240 rollers a year, to hold up the slack upper run of a rubber track on a firefighting robot.

Datum is the track's centre line. On its inner side the belt has two rows of steel guide horns, 20 mm high, which occupy 12 to 28 mm on each side of the centre. Drive cogs 18 mm high stand between the rows. The roller must carry the belt outside the horns and let horns and cogs pass freely.

It turns on a fixed 17 mm shaft with two sealed bearings, 17 × 35 × 10 mm. Their inner rings sit between a shoulder and a sleeve that are 104.2 mm apart.

The belt moves at 1.44 m/s. Load is about 30 N, with shocks of 320 N. The outer rings turn with the roller and must not creep, even when the machine stands warm near a fire. Wet grit is normal.

The horns shape this roller. Two rims, each 22 mm wide, carry the belt, and the 60 mm groove between them leaves 2 mm beside each row of horns.

The groove is 22 mm deep, which clears the horn tips by 2 mm. Its core is 36 mm across: a 28 mm bore for the shaft plus 4 mm of wall. Core and groove together make the rims 80 mm in diameter.

It is turned from a 6061-T6 billet, since steel would add weight for a 320 N load. Anodising helps against wet grit.

Each end has a 10 mm deep seat, so the bearings sit flush and the roller is 104 mm long, 0.2 mm less than its room. The seats are 0.025 mm under the rings' 35 mm, because the outer rings turn. Aluminium grows more than steel and loses that grip when hot, so retaining compound goes in as well.

The part in FreeCAD (millimetres):

```python
"""Return roller."""

import FreeCAD as App
import Part
from FreeCAD import Vector

WHEEL_W = 122
RIM_W = 31
RING_GRIP = 0.025  # P7 seats for the outer rings that turn, with C3 play; the aluminium grips them up to 60 C, and retaining compound up to 150
ROLLER_D = 80
ROLLER_W = 104
ROLLER_CORE = 36


def half(points):
    """Half section of a round piece, as (diameter, z) corners; a third, negative number chamfers that corner."""
    spots, corners = [Vector(p[0] / 2, 0, p[1]) for p in points], []
    for k, (spot, point) in enumerate(zip(spots, points)):
        if len(point) > 2:
            back = (spots[k - 1] - spot).normalize()
            on = (spots[(k + 1) % len(spots)] - spot).normalize()
            corners += [spot - back * point[2], spot - on * point[2]]
        else:
            corners.append(spot)
    return Part.Face(Part.makePolygon(corners + corners[:1]))


def spool(outside, core, width=WHEEL_W):
    """Corners of a twin-rim wheel's tread, which straddles the guide horns."""
    inner = WHEEL_W / 2 - RIM_W
    return [(outside, -width / 2, -2), (outside, -inner, -0.4), (core, -inner), (core, inner), (outside, inner, -0.4), (outside, width / 2, -2)]


end, seat, bore = ROLLER_W / 2, ROLLER_W / 2 - 10, 35 - RING_GRIP
section = half([(bore, -end, -0.8), *spool(ROLLER_D, ROLLER_CORE, ROLLER_W), (bore, end, -0.8), (bore, seat), (28, seat), (28, -seat), (bore, -seat)])  # two 6003
roller = section.revolve(Vector(0, 0, 0), Vector(0, 0, 1), 360)

result = roller
Part.show(result)
```
